A small rotating scanner, 72 mm across and 190 g, has to be held level on four spacers inside an indoor robot. Measured from the scanner's axis, the spacers stand at (±42, ±30) mm and end in M5 threads, screwed from above. The scanner's flat base has four M3 threads, 6 mm deep, at (±20, ±20) mm, reached from below before the unit goes in. M3 x 8 screws are already stocked for it.

Door sills shake the scanner with up to 10 N, and its scan plane should not tilt visibly. Yearly volume is 300.

The two hole patterns don't overlap, so a flat plate joins them. It is laser cut from aluminium sheet and tumbled to take off the burr.

The screws set the thickness. Through 3 mm, an M3 x 8 reaches 5 mm into the scanner's 6 mm threads; through 2 mm it would touch the bottom. Stiffness is then ample: 10 N in the middle of the 84 mm span bends a 78 mm wide plate by about 0.01 mm.

The outline is 102 x 78 mm with 8 mm corners, which puts its edges 9 mm outside the spacers' centres. Holes are 5.5 mm for the M5 screws and 3.4 mm for the M3.

CAD program (build123d, mm):

```python
"""Lidar plate."""

from build123d import *

THICK = 3
LIDAR_HOLES = 40
LIDAR_POST_X = 42
LIDAR_POST_Y = 30
CLEAR = {3: 3.4, 4: 4.5, 5: 5.5, 6: 6.6, 10: 10.5}
CUT = Mode.SUBTRACT


def quad(x, y, about=(0, 0)):
    return [(about[0] + i * x, about[1] + j * y) for i, j in ((1, 1), (-1, 1), (-1, -1), (1, -1))]


def holes(points, d, plane=Plane.XY):
    with BuildSketch(plane) as sketch:
        with Locations(*points):
            Circle(d / 2)
    return sketch.sketch


with BuildPart() as part:
    with BuildSketch():
        RectangleRounded(2 * LIDAR_POST_X + 18, 2 * LIDAR_POST_Y + 18, 8)
        add(holes(quad(LIDAR_POST_X, LIDAR_POST_Y), CLEAR[5]), mode=CUT)
        add(holes(quad(LIDAR_HOLES / 2, LIDAR_HOLES / 2), CLEAR[3]), mode=CUT)
    extrude(amount=THICK)

result = part.part
```
